On a toy drive's cross-shaped shaft, this collar fills the space between a bearing and a gear and keeps the shaft from sliding through the bearing. With the bearing's end face as datum, the gear begins at 8.0 mm; the bearing face is a ring from 6.2 to 7.1 mm in diameter. The acetal shaft measures 4.78 mm over ribs 1.83 mm thick and pulls along its axis with about 3 N. Children push the collar on and pull it off by hand, at 15 N or less. Elsewhere in the toy system it must stand on end in the middle of four round studs, 4.8 mm in diameter on an 8 mm square. Rooms may be dry or damp. The yearly quantity is 500,000.

At 7.8 mm long, the collar leaves 0.2 mm for the shaft to spin. Two 7.4 mm flanges, 1.2 mm thick, meet the neighbours, and a slimmer waist joins them and does the springing.

The studs' centres are 5.66 mm from the collar's axis, so their sides come to 3.26 mm, inside the flange's 3.7 mm radius. One flange therefore has four scallops; the waist already clears.

The hole is 4.73 mm over one pair of ribs, 0.05 mm tight, and 4.86 mm over the other. Two slots, 4.6 x 1 mm, open the waist over the looser pair and let it spring. The waist is oval: 5.9 mm across the slots and 6.6 mm over the gripped ribs, where the ABS needs wall to flow through. ABS also holds its size in damp air.

The mould opens along the axis. Two slides form the waist, and blades on them shut against the cross core to make the slots.

The part in CadQuery (millimetres):

```python
"""Bush, along Z with the origin at its middle. The bearing's end face is at Z = -4.1, and the gear begins at Z = 3.9."""

import math

import cadquery as cq

GRID = 8
PLAY = 0.2  # a piece of whole units is this much shorter than its room on the grid
UNIT = GRID - PLAY
HALF_UNIT = UNIT / 2
AXLE_D, RIB, RIB_R = 4.78, 1.83, 0.25  # the system's axles measure 4.75 to 4.80 over ribs of 1.80 to 1.85
STUD_D = 4.8
GRIP = 0.05
TIP_ROOM, FLANK_ROOM = 0.08, 0.07  # at the other tips and the gripped ribs' flanks, which move in
LEAD_IN = 0.15  # flare at both mouths of a gripping hole
GRIP_LAND = 0.75  # share of a gripping hole that runs straight, between its lead-ins
BOSS_D, WAIST_D, FLANGE = 7.4, 5.9, 1.2
FULL_WAIST_D = 6.6  # a long waist is this wide over the axle's ribs, so that ABS fills it
WAIST_L = UNIT - 2 * FLANGE
EDGE_R = 0.15
SLOT_L, SLOT_W = 4.6, 1


def mirrored(points):
    """Half a profile, followed by its mirror image."""
    return points + [(r, -z) for r, z in reversed(points)]


def corner(x, y, start, end):
    """Start, middle and end of a rib's corner arc about this centre."""
    angles = [math.radians(a) for a in (start, (start + end) / 2, end)]
    return [(x + RIB_R * math.cos(a), y + RIB_R * math.sin(a)) for a in angles]


def oval_cross(grip, flare):
    """The section of a gripping hole: tighter than the axle along Y, and clear of it along X."""
    rx, ry = (AXLE_D + TIP_ROOM) / 2 + flare, (AXLE_D - grip) / 2 + flare
    half_x, half_y = (RIB + FLANK_ROOM) / 2 + flare, RIB / 2 + flare
    # Where the rounded corners meet the oval, as angles on it
    low = math.asin((half_y - RIB_R) / (ry - RIB_R))
    high = math.acos((half_x - RIB_R) / (rx - RIB_R))
    low_deg, high_deg = math.degrees(low), math.degrees(high)

    first = [
        corner((rx - RIB_R) * math.cos(low), half_y - RIB_R, low_deg, 90),
        corner(half_x + RIB_R, half_y + RIB_R, 270, 180),
        corner(half_x - RIB_R, (ry - RIB_R) * math.sin(high), 0, high_deg),
    ]
    second = [[(-x, y) for x, y in reversed(arc)] for arc in reversed(first)]
    third, fourth = [[[(-x, -y) for x, y in arc] for arc in quarter] for quarter in (first, second)]
    tips = [
        (high_deg, 180 - high_deg),
        (180 - low_deg, 180 + low_deg),
        (180 + high_deg, 360 - high_deg),
        (360 - low_deg, 360),
    ]

    outline = cq.Workplane("XY").moveTo(rx, 0).ellipseArc(rx, ry, 0, low_deg)
    for (outer, inner, last), (start, end) in zip([first, second, third, fourth], tips):
        outline = (
            outline.threePointArc(*outer[1:])
            .lineTo(*inner[0])
            .threePointArc(*inner[1:])
            .lineTo(*last[0])
            .threePointArc(*last[1:])
            .ellipseArc(rx, ry, start, end)
        )
    return outline.close().val()


def land_end(length):
    """How far a gripping hole runs straight on each side of its middle."""
    return GRIP_LAND * length / 2


def gripping_hole(length, grip=GRIP):
    """An oval cross hole along Z. The axle springs the wall round, which then grips from lead-in to lead-in."""
    sections = [
        oval_cross(grip, flare).moved(cq.Location((0, 0, z)))
        for flare, z in mirrored([(LEAD_IN, length / 2), (0, land_end(length))])
    ]
    return cq.Workplane(obj=cq.Solid.makeLoft(sections, True))


def barrel(waist):
    """A waist of this section between two flanges along Z."""
    flange = cq.Workplane("XY", origin=(0, 0, WAIST_L / 2)).circle(BOSS_D / 2).extrude(FLANGE)
    return (
        cq.Workplane("XY")
        .placeSketch(waist)
        .extrude(WAIST_L / 2, both=True)
        .union(flange)
        .union(flange.mirror("XY"))
        .faces("|Z")
        .edges()
        .fillet(EDGE_R)
    )


# The waist is fuller over the two ribs that have no slot
waist = cq.Sketch().ellipse(WAIST_D / 2, FULL_WAIST_D / 2)
bush = barrel(waist).cut(gripping_hole(UNIT))

# Two slots let the waist spring
slots = cq.Workplane("YZ").slot2D(SLOT_L, SLOT_W, 90).extrude(BOSS_D / 2, both=True)
bush = bush.cut(slots)

# The scalloped flange fits between four of the system's studs
studs = cq.Workplane("XY").rarray(GRID, GRID, 2, 2).circle(STUD_D / 2).extrude(HALF_UNIT)
bush = bush.cut(studs)

result = bush
```
